We need the dark panel in the nose of a pool robot. It hides a sensor module and shows five lamps. Measure forward from the upright back wall of its recess, sideways from the middle, and up from the floor.

- Two 3.5 mm screws come through the wall at ±62, 173 high. They also clamp 2 mm tabs of a surround.
- The surround's mouth is 149 wide at 163 high, before its lower corners are rounded by 9, and 178 wide at 190 high. Its lower lip is 38 forward. Its upper ends turn in over your part, with their underside 194 high: at the wall they reach in to 82 from the middle, and they taper out by 17 forward.
- The module hangs on your part by two 2.9 mm screws at ±46, 173.5 high. Its ears face you at 17 forward.
- Five 4 mm light pipes, 12.4 apart and 173.5 high, end 35.8 forward.
- An infrared pair at ±6.2 ends 32.8 forward and works at 850 nm.

A handle passes above, so stay below 203. Water stands on both sides, so there is no pressure, only knocks and sun. We build 60,000 a year.

The panel has to look black and still pass 850 nm. I mould it in PC with a dye that stops visible light and lets infrared through, so the infrared pair needs no holes. The lamps do need them: five of 4.2 mm, which leave 0.1 mm round each light pipe and let it end about flush with the face.

The body is a 2.4 mm shell that leaves the mould forward. Its edge follows the surround's mouth with 0.2 mm of clearance. All fixing is from behind, so the face stays free of screws. Two bosses reach back to the surround's tabs, 2 mm off the wall, and two shorter ones stop at 17 mm for the module's ears. Tightening the outer pair clamps the surround as well. A shallow groove, 46 mm long, runs under the lamps.

The model, in build123d:

```python
"""Window. X runs across from the middle, Y to the rear and Z up from the floor. The recess's back wall is at Y = -119, and forward is toward -Y. The trim is the surround."""

import math
from functools import cache
from build123d import *

DRAFT = 0.7
SIDES = (1, -1)
SCOOP = [(-106, 206), (-79, 155, 17), (79, 155, 17), (106, 206)]
SCOOP_BACK = -119
TRIM_W = 8
WINDOW = [
    [(101, -110, 157), (100, -135, 157), (88, -150, 157), (68, -157, 157), (30, -157.5, 157)],
    [(99, -110, 181), (98, -131, 181), (86, -146, 181), (66, -152.5, 181), (30, -153.3, 181)],
    [(95, -110, 192.5), (94, -128, 191), (84, -142, 188.5), (64, -148.5, 186.7), (30, -149.3, 186.5)],
    [(82, -110, 194), (80, -123, 192.5), (72, -131, 190), (56, -134, 188.5), (28, -134, 188)],
    [(76, -110, 200), (73, -115, 200), (66, -118, 200), (52, -119, 200), (26, -119, 200)],
]
WINDOW_SCREWS, SENSOR_SCREWS = [(s * 62, 173) for s in SIDES], [(s * 46, 173.5) for s in SIDES]
LAMP_Z, LAMP_PITCH, LAMPS, LAMP_D = 173.5, 12.4, 5, 4
SENSOR_FRONT = -148
SENSOR_DEPTH = 14


def tan(degrees):
    return math.tan(math.radians(degrees))


def outline(corners, inset=0.0):
    """A closed wire through corners (x, y) or (x, y, radius), moved inward by inset."""
    points = [Vector(c[0], c[1]) for c in corners]
    turn = math.copysign(1, sum(a.cross(b).Z for a, b in zip(points, points[1:] + points[:1])))
    spans = []
    for k, p in enumerate(points):
        u, v = (p - points[k - 1]).normalized(), (points[(k + 1) % len(points)] - p).normalized()
        n, m = (Vector(-w.Y, w.X) * turn for w in (u, v))
        p = p + (n + m) * (inset / (1 + n.dot(m)))
        if len(corners[k]) < 3:
            spans.append((p, None, p))
            continue
        r = corners[k][2] - inset * math.copysign(1, u.cross(v).Z * turn)
        half = math.acos(u.dot(v)) / 2
        spans.append((p - u * r * math.tan(half), p + (v - u).normalized() * r * (1 / math.cos(half) - 1), p + v * r * math.tan(half)))
    edges = []
    for (a, mid, b), after in zip(spans, spans[1:] + spans[:1]):
        edges += [Edge.make_three_point_arc(a, mid, b)] if mid is not None else []
        edges.append(Edge.make_line(b, after[0]))
    return Wire(edges)


def oblong(w, l, r=0, at=(0, 0)):
    return [(at[0] + i * w / 2, at[1] + j * l / 2, r)[:3 if r else 2] for i, j in ((1, 1), (-1, 1), (-1, -1), (1, -1))]


def prism(corners, z0, z1, draft=DRAFT, inset=0.0, on=Plane.XY):
    """The outline at z0, drawn to z1 and narrowing by the draft."""
    ends = [Pos(0, 0, z) * outline(corners, inset + abs(z - z0) * tan(draft)) for z in (z0, z1)]
    return on.location * (Solid.make_loft(ends, ruled=True) if draft else Solid.extrude(Face(ends[0]), (0, 0, z1 - z0)))


def cone(d, z0, z1, at=(0, 0), draft=DRAFT, on=Plane.XY):
    """A boss or hole, d across at z0 and narrowing toward z1 by the draft."""
    h, base = abs(z1 - z0), Plane((*at, z0), x_dir=(1, 0, 0), z_dir=(0, 0, z1 - z0))
    return on.location * (Solid.make_cone(d / 2, d / 2 - h * tan(draft), h, base) if draft else Solid.make_cylinder(d / 2, h, base))


def rod(d, z0, z1, at=(0, 0), on=Plane.XY):
    return cone(d, z0, z1, at, 0, on)


def block(x0, x1, y0, y1, z0, z1):
    return Solid.make_box(abs(x1 - x0), abs(y1 - y0), abs(z1 - z0), Plane((min(x0, x1), min(y0, y1), min(z0, z1))))


def curve(points):
    """The smooth line that a control polygon guides."""
    inner = list(range(1, len(points) - 2))
    return Edge.make_bspline(points, [0] * 3 + inner + [len(points) - 2] * 3, 2)


def crease(half):
    return curve([*half, *((-x, y, z) for x, y, z in reversed(half))])


def skin(creases):
    """A solid ruled from crease to crease, shut across its open end."""
    lines = [crease(half) for half in creases]
    return Solid.make_loft([Wire([line, Edge.make_line(line @ 1, line @ 0)]) for line in lines], ruled=True)


def inward(creases, wall, capped=True):
    """The creases of the face that lies one wall inside. The first keeps its height; so does the last, unless a flat top caps it."""
    if not wall:
        return creases
    grid = [[Vector(*p) for p in half] for half in creases]
    hand = math.copysign(1, grid[0][-1].Y - grid[0][0].Y)
    result = []
    for i, row in enumerate(grid):
        path = [row[0] * 2 - row[1], *row, Vector(-row[-1].X, row[-1].Y, row[-1].Z)]
        moved = []
        for j, p in enumerate(row):
            along = (path[j + 1] - path[j]).normalized() + (path[j + 2] - path[j + 1]).normalized()
            normals = [(along * hand).cross(grid[k + 1][j] - grid[k][j]).normalized() for k in (i - 1, i) if 0 <= k < len(grid) - 1]
            if len(normals) == 1 and not (i and capped):
                step = Vector(normals[0].X, normals[0].Y) / (1 - normals[0].Z ** 2)
            else:
                n, m = (*normals, Vector(0, 0, 1))[:2]
                step = (n + m) / (1 + n.dot(m))
            moved.append((p.X - wall * step.X, p.Y - wall * step.Y * bool(j), p.Z - wall * step.Z))
        result.append(moved)
    return result


SUBTRACT, INTERSECT = Mode.SUBTRACT, Mode.INTERSECT
FROM_FRONT = Plane((0, 0, 0), x_dir=(-1, 0, 0), z_dir=(0, 1, 0))  # (-x, z) drawn along y
PILOT = {2.9: 2.3, 3.5: 2.75, 4.2: 3.3}  # for thread-forming screws


def pilot(screw, mouth, end, at, on=Plane.XY):
    """The cored hole in a screw boss."""
    return cone(PILOT[screw] + 0.1, mouth, end, at, 0.55, on)


def liner(inset):
    """The trim's mouth, narrowing toward the rear."""
    return prism([(x * 1.1, 226) if z > 200 else (x, z, *r) for x, z, *r in SCOOP], -170, -110, DRAFT, inset - 0.3, FROM_FRONT)


def lamp_places():
    return [((k - (LAMPS - 1) / 2) * LAMP_PITCH, LAMP_Z) for k in range(LAMPS)]


@cache
def window_body(wall):
    return skin(inward(WINDOW, wall))


@cache
def make_window():
    """Its black dye passes infrared."""
    rear, ear = SCOOP_BACK - 2, SENSOR_FRONT + SENSOR_DEPTH - 2
    with BuildPart() as bosses:
        add([cone(6.8, rear, -160, at, -DRAFT, FROM_FRONT) for at in WINDOW_SCREWS])
        add([cone(5.8, ear, -160, at, -DRAFT, FROM_FRONT) for at in SENSOR_SCREWS])
        add(window_body(1.2), mode=INTERSECT)
    with BuildPart() as window:
        add(window_body(0))
        add(window_body(2.4), mode=SUBTRACT)
        add(block(-110, 110, rear - 0.3, -100, 150, 210), mode=SUBTRACT)
        add(liner(TRIM_W + 0.2), mode=INTERSECT)
        add(bosses.part)
        add([pilot(3.5, rear, -150, at, FROM_FRONT) for at in WINDOW_SCREWS], mode=SUBTRACT)
        add([pilot(2.9, ear, -151, at, FROM_FRONT) for at in SENSOR_SCREWS], mode=SUBTRACT)
        add([rod(LAMP_D + 0.2, -160, -150, at, FROM_FRONT) for at in lamp_places()], mode=SUBTRACT)
        add(prism(oblong(46, 2.4, 1, (0, 166.5)), -160, -155, 0, on=FROM_FRONT), mode=SUBTRACT)  # the groove under the lamps
    return window.part


result = make_window()
```
